- A pair of these ties a 1 kg balance weight to the block of a vibrating drive, so that both move as one body.
- Datum: the front M5 thread in the block's side. A second one is 30 mm behind it at the same height.
- Weight: M5 threads in its side, 185 mm behind the datum, 14 and 34 mm above it. The weight is 25 mm long.
- Block and weight are both 70 mm wide, so their sides are in line.
- The drive runs at 50 Hz. The pair's own bending frequency must be well above that.
- Worst force: ±20 N up and down on each, at the weight.
- Rubber mounts begin 6 mm below the datum. A sheet-metal pan lies 54 mm above it.
- 240 a year.

Block and weight have flat sides in line, so a flat plate on each side is enough. It is laser cut from 3 mm aluminium 5052 and anodised, with no bends.

Frequency decides the height. The plate tapers from 18 mm at the front to 50 mm at the weight, and is about 25 mm high at the block's rear screw. If it were only 25 mm high all along, each plate would give 3 × 70,000 × 3,906 / 155³ = 220 N/mm. Two of them under 1 kg then bend at about 105 Hz, twice the drive's 50 Hz. The taper raises that further.

At that screw hole, ±20 N over 155 mm gives about 15 MPa, low enough for endless cycles.

Two 5.5 mm holes at each end stop the plate from pivoting. The lower edge is level with the tops of the mounts, and the upper edge stays 10 mm below the pan.

CAD program (build123d, mm):

```python
"""Outrigger. y runs to the rear, z up from the lower edge; the datum, the block's front thread, is at y = 550, z = 6."""

from build123d import *

BASE_T = 15
WEIGHT_Y = 735
PILLAR_H = 85
MOUNT_H = 25
MOUNT_TOP = BASE_T + PILLAR_H + MOUNT_H
BLOCK_T = 12
WEIGHT_L = 25
OUTRIGGER_T = 3
CLEAR = {1.6: 1.8, 2: 2.4, 3: 3.4, 4: 4.5, 5: 5.5, 6: 6.6, 8: 9}
RIGHT = (1, 0, 0)
CUT = Mode.SUBTRACT


def facing(way, points):
    """Places whose z axis, the side of a screw's head, points that way."""
    return [Plane(point, z_dir=way).location for point in points]


OUTRIGGER_HOLES, WEIGHT_HOLES = [(y, MOUNT_TOP + BLOCK_T / 2) for y in (550, 580)], [(WEIGHT_Y, MOUNT_TOP + z) for z in (20, 40)]


def outline(points):
    """A polygon; a third number rounds that corner."""
    with BuildSketch() as sketch:
        Polygon(*[point[:2] for point in points], align=None)
        for x, y, radius in [point for point in points if len(point) > 2]:
            fillet(sketch.vertices().sort_by_distance((x, y, 0))[0], radius)
    face = sketch.face()
    return face if face.normal_at().Z > 0 else -face


def prism(shape, plane, start, end, mode=Mode.ADD):
    extrude(plane.offset(start) * shape, end - start, dir=plane.z_dir, mode=mode)


def span(size, middle=0):
    return middle - size / 2, middle + size / 2


def disc(d, z0, z1, mode=Mode.ADD):
    with Locations((0, 0, (z0 + z1) / 2)):
        Cylinder(d / 2, z1 - z0, mode=mode)


def drill(places, d, depth):
    with Locations(*places):
        disc(d, -depth, 0, CUT)


front, rear = OUTRIGGER_HOLES[0][0] - 10, WEIGHT_Y + WEIGHT_L / 2
with BuildPart() as part:
    prism(outline([(front, 0, 3), (rear, 0, 3), (rear, 50, 3), (rear - WEIGHT_L, 50, 10), (front, 18, 3)]), Plane.YZ, *span(OUTRIGGER_T))
    drill(facing(RIGHT, [(OUTRIGGER_T / 2, y, z - MOUNT_TOP) for y, z in OUTRIGGER_HOLES + WEIGHT_HOLES]), CLEAR[5], OUTRIGGER_T)

result = part.part
```
